- Covers the back and sides of a robot finger's first link, and hides the ends of its hinge pin.
- Datum: the link's sideways pivot; z runs along the finger, x out of its back.
- Link: back at x = 8.7, sides at y = ±10. The hinge crosses at z = 27. Round it, pin and stop slot reach out to 6.3 mm radius on the sides.
- The next link's ears turn in this hinge through 85° toward the palm, at 8.7 mm radius. Their slot begins at z = 15.5.
- The next cover's roof starts at z = 27.4.
- Behind, a fixed bridge ends at z = 6; the finger swings 11.5° to each side of it.
- Beside the index finger the palm's fixed web stands 16 mm from the pivot's axis, up to z = 21.
- A visor lies above, at x = 12.2 or higher. It stands still as the finger moves; three screws hold it, and it comes off before this cover.
- It sees only knocks, and must come off for rope changes.
- 18 a year; flame-retardant.

The cover carries no load, so it can be a thin cap taped to the link's back. Sintered, flame-retardant PA12 needs no tool for 18 a year and is painted.

The roof tops out at x = 11.2, at least 1 mm under the visor. It is 2.5 mm thick where it is taped. From z = 15.5 on I thin it to 2.1 mm, so the next link's ears turn 0.4 mm beneath it.

The sides are 1.2 mm thick and stand 0.1 mm off the link. At the hinge they grow into discs of 8.2 mm radius, which cover both the pin and the stop slot.

Lengthwise the roof runs from z = 11 to 26.6. The rear edge must miss the bridge at full swing: its corner then comes back to about z = 8.5, which leaves 2.5 mm. The front edge leaves 0.8 mm to the next cover, a gap that opens as the finger bends.

Sideways the index finger is the tight one. At full swing its cover comes out to 15.8 mm at the top of the web, which leaves 0.2 mm. The scatter of sintered parts can use that up, so the side may rub there. At 10°, where the finger's working travel ends, it keeps 0.8 mm.

CAD program (OpenSCAD, mm):

```openscad
// Knuckle cover.

$fn = 96;

KNUCKLE_L = 27;
LINK_R = 8.7;
LINK_HALF = 10;
SLOT = 11.5;
COVER_TOP = 11.2;
COVER_HALF = 11.3;
COVER_SKIRT = 3;
COVER_EDGE = 3.5;
COVER_SEAM = 0.4;
COVER_DISC = 8.2;
FAR = 200;  // a cut that runs right through

length = KNUCKLE_L;
start = LINK_HALF + 1;

// A box between two corners.
module slab(low = [-FAR, -FAR, -FAR], high = [FAR, FAR, FAR]) {
    translate(low)
        cube(high - low);
}

module rounded_rectangle(size, r) {
    offset(r = r)
        square([size[0] - 2 * r, size[1] - 2 * r], center = true);
}

module cover() {
    difference() {
        union() {
            difference() {
                translate([0, 0, start])
                    linear_extrude(height = length - COVER_SEAM - start)
                        rounded_rectangle([2 * COVER_TOP, 2 * COVER_HALF], COVER_EDGE);
                slab(high = [COVER_SKIRT, FAR, FAR]);
            }
            translate([0, 0, length])
                rotate([90, 0, 0])
                    cylinder(r = COVER_DISC, h = 2 * COVER_HALF, center = true);
        }
        slab([-FAR, -LINK_HALF - 0.1, -FAR], [LINK_R, LINK_HALF + 0.1, FAR]);
        slab([-FAR, -LINK_HALF - 0.1, length - SLOT], [LINK_R + 0.4, LINK_HALF + 0.1, FAR]);
    }
}

cover();
```
